This piece spans a robot's drive wheel and rides up and down with it. Datum: the wheel's middle; x outboard, y along, z up.

- Wheel: 150 diameter, 30 wide.
- Two vertical guide sleeves at x = 0, y = ±120. Each has a 34 mm pilot, 18 long, below a 40 mm square flange that seats at z = 60. Four M5 screws come from below, on a 44 circle at 45°.
- The drive's plate lies against x = -20. Its M6 screws reach 13 mm in at (y, z) = (±45, 85) and (±14, 90); its 5 mm dowels reach 8 mm in at (±30, 89).
- Two rubber buffers, 25 diameter, at y = ±40, with faces at z = 117, must stop it after 16 mm.
- A guard stands at x = 22 and y = ±148.

The springs press the sleeves down with 313 N together; drive torque peaks at 20 N m. We need 200 a year.

The piece must clear a turning wheel, hold two sleeves parallel and give the drive a flat face. I mill it from one block of 6061, so that the sleeve bores and the bolting face belong to one solid piece.

An arch of 82 mm radius leaves 7 mm round the tyre. Its top lies at z = 101, which gives the 16 mm to the buffers and leaves 19 mm of metal over the wheel. Half the spring load at 120 mm, 157 × 120 over a 40 x 19 section, gives about 8 MPa; peak drive adds about as much.

The ears are 18 mm thick, as long as the sleeves' pilots, and end at y = ±142, 6 mm from the guard. The 40 mm width matches the flanges, leaves 3 mm beside each 34 mm bore, and stays 2 mm off the guard.

The M6 holes are threaded 16 deep. The dowel holes are 0.02 under size for a press fit.

CAD program (CadQuery, mm):

```python
"""Wheel carrier. The arch over the wheel, about the wheel's middle."""

import cadquery as cq

CLEAR = {3: 3.4, 4: 4.5, 5: 5.5, 6: 6.6, 8: 9}  # ISO 273 clearance holes
CORE = {3: 2.5, 4: 3.3, 5: 4.2, 6: 5, 8: 6.8}  # tap drills
LEAD_IN = 0.5
ROD_Y = 120
CARRIER_W, ARCH_R, ARCH_TOP, ARCH_FLAT, ARCH_FOOT, ARCH_BLEND = 40, 82, 101, 55, 94, 10
EAR_TOP, EAR_T, EAR_END = 60, 18, 142
SLEEVE_PILOT = 34
SLEEVE_PCD = 44
SLEEVE_SCREW = 5
CARRIER_SCREWS = [(-45, 85), (-14, 90), (14, 90), (45, 85)]
CARRIER_DOWELS, DOWEL_D, DOWEL_L = [(-30, 89), (30, 89)], 5, 16
CARRIER_TAP = 16
TAP_RUNOUT = 5
PRESS = 0.02


def blind_tap(body, points, size, depth):
    """Tapped holes, and their drilling beyond the thread, at points on the body's workplane."""
    return (
        body.pushPoints(points)
        .circle(size / 2)
        .cutBlind(depth)
        .pushPoints(points)
        .circle(CORE[size] / 2)
        .cutBlind(depth + TAP_RUNOUT)
    )


half = [(EAR_END, EAR_TOP - EAR_T), (EAR_END, EAR_TOP), (ARCH_FOOT, EAR_TOP), (ARCH_FLAT, ARCH_TOP)]
carrier = (
    cq.Workplane("YZ")
    .polyline(half + [(-y, z) for y, z in reversed(half)])
    .close()
    .extrude(CARRIER_W / 2, both=True)
    .edges("|X")
    .edges("not(<Y or >Y)")
    .fillet(ARCH_BLEND)
)
carrier = carrier.cut(cq.Workplane("YZ").circle(ARCH_R).extrude(CARRIER_W / 2 + 1, both=True))

for y in (-ROD_Y, ROD_Y):
    carrier = (
        carrier.copyWorkplane(cq.Workplane("XY", origin=(0, y, EAR_TOP)))
        .pushPoints([(0, 0)])
        .cskHole(SLEEVE_PILOT, SLEEVE_PILOT + 2 * LEAD_IN, 90, EAR_T + 1)
        .polarArray(SLEEVE_PCD / 2, 45, 360, 4)
        .hole(CLEAR[SLEEVE_SCREW], EAR_T + 1)
    )

carrier = carrier.copyWorkplane(cq.Workplane("YZ", origin=(-CARRIER_W / 2, 0, 0)))
carrier = blind_tap(carrier, CARRIER_SCREWS, 6, CARRIER_TAP)
carrier = carrier.pushPoints(CARRIER_DOWELS).circle((DOWEL_D - PRESS) / 2).cutBlind(DOWEL_L / 2 + 1)

result = carrier
```
